- Closes the back of a bolted joint between a leaf spring and the plate that drives it, in a vibrating machine.
- Datum: the midpoint between two M10 screws, 36 mm apart, on the face where this part bears.
- That face is a soft aluminium shim, 68 × 24 mm, with 11 mm holes. It yields at about 190 N/mm².
- The screws arrive from the far side and stand 10 mm out of the shim.
- Tightening to an estimated 60 N m gives 60 / (0.2 × 0.010) = 30 kN in each screw.
- On one side the leaf leaves the joint 12 mm from the screws' line and flexes at about 95 Hz.
- Dry, indoors, 0–40 °C. 360 a year.

Two loose nuts would each press 30 kN on about 106 mm² of shim, or 280 N/mm², and the aluminium would yield. One bar across the whole joint brings this down to 60,000 / 1,300 = 46 N/mm², and neither thread needs a spanner to hold it.

It is sawn from round-edged flat bar, 24 × 12 mm, to the shim's 68 mm length, then drilled and tapped M10 at 36 mm. Only two cuts and two holes are needed, which suits 360 a year. C45 gives a strong thread, and zinc plating is enough in a dry room.

The 12 mm thickness takes all 10 mm of screw, one full diameter, and the ends stay 2 mm below the back face.

The four long edges are rounded to 1 mm, so the flexing leaf is not pinched along a sharp line where it leaves the clamp.

The part in CadQuery (millimetres):

```python
"""Nut bar."""

import cadquery as cq

SPRING_W, SPRING_END, SPRING_HOLE_PITCH = 68, 12, 36
NUT_BAR_T = 12
BAR_EDGE_R = 1

thickness = NUT_BAR_T
hole = 10

result = (
    cq.Workplane("XY")
    .box(SPRING_W, 2 * SPRING_END, thickness, centered=(True, True, False))
    .edges("|X")
    .fillet(BAR_EDGE_R)
    .faces(">Z")
    .workplane(origin=(0, 0, thickness))
    .pushPoints([(-SPRING_HOLE_PITCH / 2, 0), (SPRING_HOLE_PITCH / 2, 0)])
    .hole(hole)
)
```
